Under the butt joint of two 102 × 1.9 mm spring-steel track bands, a part must take the joint's screws and stiffen a long bay. Datum: joint line y = 0, band centreline x = 0.

Support bars, 20 mm wide, stand at y = −280 and 140; their M5 screws pass through at x = −22 and 8. M5 screws enter at those x positions at y = ±30, −125 and −150, and M3 screws at x = ±38.5, y = ±10. Two 4 mm dowels stand at x = −7, y = ±12.

Drive teeth reach 1.25 mm below the bands through 17 × 5.2 mm slots at x = 25, pitch 10, the first at y = ±5. Roller lips run under the band outside x = ±48. The 420 mm bay must bend no further than the usual 280 mm one, yet follow a 1,000 mm radius. 200 a year, outdoors.

A bay of 420 mm bends (420/280)³ = 3.4 times as far as one of 280, so the part becomes a leaf spring from bar to bar. In 3.42 mm spring stainless, 62 mm wide, it makes the joint (62 × 3.42³ + 102 × 1.9³) / (102 × 1.9³) = 4.5 times as stiff as the band. Bent to 1,000 mm it sees 193,000 × 3.42 / 2,000 = 330 MPa, which 301 takes elastically.

The blank is laser-cut, then tapped and reamed. It is 440 mm long, so it covers both bars. The bar screws pass through 8 × 5.5 mm slots, which let it slide as the track bends.

At the joint a 43 mm long wing reaches x = 46, under the right-hand corner screws and 2 mm inside the roller lips. Its four slots are 5.6 mm wide, so the teeth push on the bands and not on the leaf. The dowel holes are reamed to 3.98 mm for a press fit.

CAD program (CadQuery, mm):

```python
"""Joint nut plate."""

import cadquery as cq

CLEAR = {2: 2.4, 2.5: 2.9, 3: 3.4, 4: 4.5, 5: 5.5, 6: 6.6}  # ISO 273 clearance holes
UNDER = 0.02  # a dowel's hole is reamed this much under size
LEAD_IN = 0.4  # chamfer at the mouth of a seat
EDGE_BREAK = 0.25  # brushed, on pieces that are too long for the tumbler


def grid(first, second):
    return [(a, b) for a in first for b in second]


def pair(middle, apart):
    return middle - apart / 2, middle + apart / 2


BAR_W = 20
BAR_PITCH = 280
SLOT_L = 17
SLOT_PITCH = 10
SLOT_X = 25
SCREW_ROW_X = -7
BAND_SCREW_X = pair(SCREW_ROW_X, 30)
END_HOLE_Y = 30
SHORT_L = 9 * BAR_PITCH // 2
SHORT_BARS = [BAR_PITCH * (k + 0.5) for k in range(4)]  # the first bar carries the near end of the run
LONG_BARS = [BAR_PITCH * (k + 0.5) for k in range(10)]
TRACK_START = -SHORT_BARS[2]
JOINT_Y = TRACK_START + SHORT_L
BAR_Y = [TRACK_START + y for y in SHORT_BARS] + [JOINT_Y + y for y in LONG_BARS]
JOINT_PLACES = grid(BAND_SCREW_X, (-END_HOLE_Y, END_HOLE_Y))
JOINT_BARS = (len(SHORT_BARS) - 1, len(SHORT_BARS))
JOINT_SPAN = [BAR_Y[k] - JOINT_Y for k in JOINT_BARS]
JOINT_NUT_T, JOINT_NUT_X, JOINT_NUT_SLIDE = 3.42, (-46, 16), 8
JOINT_WING, JOINT_WING_SLOT = 43, 5.6  # the leaf passes under the slots to the band's right edge
JOINT_DOWEL_Y = 12
EDGE_SCREW_X, EDGE_SCREW_Y = pair(0, 77), 10  # screws hold the bands' corners level
TIE_Y = (-150, -125)
TIE_PLACES, EDGE_PLACES = grid(BAND_SCREW_X, TIE_Y), grid(EDGE_SCREW_X, (-EDGE_SCREW_Y, EDGE_SCREW_Y))
JOINT_DOWELS = grid([SCREW_ROW_X], (-JOINT_DOWEL_Y, JOINT_DOWEL_Y))


def joint_leaf():
    (x0, x1), (y0, y1), wing = JOINT_NUT_X, (JOINT_SPAN[0] - BAR_W / 2, JOINT_SPAN[1] + BAR_W / 2), JOINT_WING / 2
    side = (
        cq.Workplane("XY", origin=(0, -wing, 0))
        .box(-x0, JOINT_WING, JOINT_NUT_T, centered=False)
        .edges("|Z and >X").fillet(4)
    )
    inner_corners = cq.selectors.BoxSelector((x1 - 1, -wing - 1, -1), (x1 + 1, wing + 1, JOINT_NUT_T + 1))
    return (
        cq.Workplane("XY", origin=(x0, y0, 0))
        .box(x1 - x0, y1 - y0, JOINT_NUT_T, centered=False)
        .edges("|Z").fillet(4)
        .union(side)
        .edges("|Z").edges(inner_corners).fillet(2)
        .faces(">Z").workplane(origin=(SLOT_X, 0, 0))
        .rarray(1, SLOT_PITCH, 1, JOINT_WING // SLOT_PITCH)
        .slot2D(SLOT_L, JOINT_WING_SLOT).cutThruAll()
        .faces(">Z").workplane(origin=(0, 0, 0))
        .pushPoints(grid(BAND_SCREW_X, JOINT_SPAN))
        .slot2D(JOINT_NUT_SLIDE, CLEAR[5], 90).cutThruAll()
    )


plate = joint_leaf().faces("<Z or >Z").edges().chamfer(EDGE_BREAK)

# Threads are plain, at their major diameter.
plate = (
    plate.faces(">Z").workplane(origin=(0, 0, 0))
    .pushPoints(JOINT_PLACES + TIE_PLACES).hole(5)
    .faces(">Z").workplane(origin=(0, 0, 0))
    .pushPoints(EDGE_PLACES).hole(3)
    .faces(">Z").workplane(origin=(0, 0, 0))
    .pushPoints(JOINT_DOWELS).cskHole(4 - UNDER, 4 - UNDER + 2 * LEAD_IN, 90)
)

result = plate
```
